- The bearing of a small catapult's throwing arm.
- Datum: the axis of the pivot shaft, a beech dowel of 4.9 to 5 mm. The arm swings 70° on it.
- Arm slat: 3 mm thick and 16 mm wide, underside 5 mm above the axis. Over a length of 11.2 mm, centred above the axis, it is notched to 14 mm wide. The block must fix it both lengthwise and sideways.
- The cup is 247 mm from the axis and should wander sideways by no more than about 5 mm.
- A plate lies 8.5 mm below the axis. Side plates stand 45.5 mm either side of the middle. Rubber rings that grip the shaft keep the block in the middle, with 0.3 mm of play at each end.
- Worst load: about 70 N, pressing the slat onto the block.
- Indoors, unlubricated; 5,000 a year.

Sideways wander at the cup comes mostly from play in the bore, so the block needs length. It is 28 mm long with a 5.4 mm bore. On the thinnest dowel the play is 0.5 mm, which lets the cup wander about 4.4 mm. The 0.3 mm between block and ring brings this to 4.7 mm.

It is sawn from 11 mm square beech bar and drilled. Turning with the arm, its lower corners pass 7.4 mm from the axis, so they clear the plate by about 1 mm.

The slat sits in a seat routed 1 mm deep and 14.1 mm wide across the top. The wood left standing at each end enters the slat's notches. The seat's walls then hold the slat sideways, and the block's 11 mm width holds it lengthwise. Glue only keeps it down.

The bore lies 0.5 mm off the bar's centre. After the seat is cut, 2.3 mm of wood is left both above and below it.

The model, in build123d:

```python
"""Pivot block. The shaft's axis is z, from one end of the block; y points up, to the slat."""

from build123d import *

RUN_HOLE = 5.4  # a dowel turns or slides
LEAD_IN = 0.3  # on dowel ends and the mouths of their holes
BAR = 11  # square beech bar
PIVOT_BLOCK_L = 28
SLAT_Z = 5  # the slat's underside, above the pivot
SEAT_DEEP = 1
SEAT_WIDE = 14.1
PIVOT_RISE = SLAT_Z + SEAT_DEEP - BAR / 2
CUT = Mode.SUBTRACT


def block(length, bore, rise=0):
    """Square bar, drilled along z; its middle lies rise above the bore."""
    with BuildPart() as bar:
        with BuildSketch():
            with Locations((0, rise)):
                Rectangle(BAR, BAR)
            Circle(bore / 2, mode=CUT)
        extrude(amount=length)
        chamfer(bar.edges().filter_by(GeomType.CIRCLE), LEAD_IN)
    return bar.part


with BuildPart() as pivot:
    add(block(PIVOT_BLOCK_L, RUN_HOLE, PIVOT_RISE))
    with Locations((0, SLAT_Z, PIVOT_BLOCK_L / 2)):
        Box(BAR, SEAT_DEEP, SEAT_WIDE, align=(Align.CENTER, Align.MIN, Align.CENTER), mode=CUT)

result = pivot.part
```
